Job: the vertical pivot on which a manipulator's forearm hangs and swings by hand. It is fixed in the forearm and turns in a housing above. Heights are from the forearm's centre line, up positive.

- Forearm: steel tube 80 x 80 mm, 5 mm wall, lying level.
- Lip seal for a 75 mm shaft, from 78 to 88 mm.
- Taper roller bearings: 60 mm bore, 23 mm wide, its back face at 90 mm; 50 mm bore, 20 mm wide, its back face at 214 mm. The backs face outward.
- Locknut M50 x 1.5, 11 mm high, with a 1.25 mm tab washer, sets the bearings from above.
- A cover closes the housing at 246 mm.
- Load: 1.3 kN hanging and 1.1 kN·m of bending, which turns with the forearm.
- 60 a year.

The forearm's whole moment enters here, so I run the spindle right through the tube and have it welded at both walls. That asks for a weldable steel: S355, turned from bar, with the seats ground.

The root is 67.8 mm, which leaves about 6 mm of tube on each side. Above the tube it steps to 75 mm, which gives the seal its track and the lower bearing its shoulder at 90 mm. The seats are 60 and 50 mm, less 0.015 mm. The load turns with the spindle, so the cones can slide on and the nut can set them.

A cone joins the two seats between 115 and 135 mm. Where the 50 mm section starts, about 0.7 kN·m is left, or roughly 60 MPa. The thread ends at 230 mm, clear of the cover, with a 6 mm slot, 3 mm deep, for the washer's tab.

CAD program (FreeCAD, mm):

```python
"""Elbow spindle."""

import FreeCAD as App
import Part
from FreeCAD import Vector

FORE_DROP = 129
ARM_BIG_BORE, ARM_BIG_WIDTH = 60, 23  # 32012
ARM_SMALL_BORE, ARM_SMALL_WIDTH = 50, 20  # 32010
ARM_SEAL_SHAFT, ARM_SEAL_WIDTH = 75, 10
SEAL_GAP = 2
ARM_NUT_D, ARM_NUT_HEIGHT, ARM_NUT_WASHER = 50, 11, 1.25
ARM_NUT_SLOT, ARM_NUT_DEPTH = 6, 3
NUT_TIP = 4
LEAD = 0.5
SLIDE = 0.015
DISC_T = 6
TUBE = 80
KNUCKLE_END = 45
ELBOW_SPAN = 81
ELBOW_Z = -KNUCKLE_END - DISC_T
ELBOW_ROOT = 68
ELBOW_SHOULDER = FORE_DROP + ELBOW_Z + ARM_SEAL_WIDTH + SEAL_GAP
ELBOW_CONE = ELBOW_SHOULDER + ARM_BIG_WIDTH + ELBOW_SPAN + ARM_SMALL_WIDTH


def half_section(*corners):
    """What a turned piece is revolved from: corners are (diameter, z) or (diameter, z, chamfer)."""
    raw = [Vector(c[0] / 2, 0, c[1]) for c in corners]
    points = []
    for i, c in enumerate(corners):
        if len(c) == 3:
            before = (raw[i - 1] - raw[i]).normalize()
            after = (raw[(i + 1) % len(raw)] - raw[i]).normalize()
            points += [raw[i] + before * c[2], raw[i] + after * c[2]]
        else:
            points.append(raw[i])
    return Part.Face(Part.makePolygon(points + [points[0]]))


def tab_slot(end, length):
    """The keyway in a spindle's thread, run in from its end."""
    x = ARM_NUT_D / 2 - ARM_NUT_DEPTH
    r = ARM_NUT_SLOT / 2
    bottom = end - length
    top = end + 1
    a, b = Vector(x, -r, bottom + r), Vector(x, r, bottom + r)
    c, d = Vector(x, r, top), Vector(x, -r, top)
    wire = Part.Wire([
        Part.Arc(a, Vector(x, 0, bottom), b).toShape(),
        Part.makeLine(b, c),
        Part.makeLine(c, d),
        Part.makeLine(d, a),
    ])
    return Part.Face(wire).extrude(Vector(ARM_NUT_DEPTH + 1, 0, 0))


def slot_length():
    return NUT_TIP + ARM_NUT_HEIGHT + ARM_NUT_WASHER + ARM_NUT_SLOT / 2 + 1


def arm_nose(shoulder, cone):
    """Seal land, both cone seats and the thread."""
    step = shoulder + ARM_BIG_WIDTH
    big, small = ARM_BIG_BORE - SLIDE, ARM_SMALL_BORE - SLIDE
    return (
        (ARM_SEAL_SHAFT, shoulder, 1.5),
        (big, shoulder),
        (big, step + 2),
        (small, step + 22),
        (small, cone - 1),
        (ARM_NUT_D, cone),
        (ARM_NUT_D, nose_end(cone), 1.5),
    )


def nose_end(cone):
    return cone + ARM_NUT_WASHER + ARM_NUT_HEIGHT + NUT_TIP


end = nose_end(ELBOW_CONE)
section = half_section(
    (0, -TUBE / 2),
    (ELBOW_ROOT - 0.2, -TUBE / 2, 1),
    (ELBOW_ROOT - 0.2, TUBE / 2),
    (ARM_SEAL_SHAFT, TUBE / 2, LEAD),
    *arm_nose(ELBOW_SHOULDER, ELBOW_CONE),
    (0, end),
)
spindle = section.revolve(Vector(0, 0, 0), Vector(0, 0, 1), 360)
spindle = spindle.cut(tab_slot(end, slot_length()))

result = spindle
Part.show(result)
```
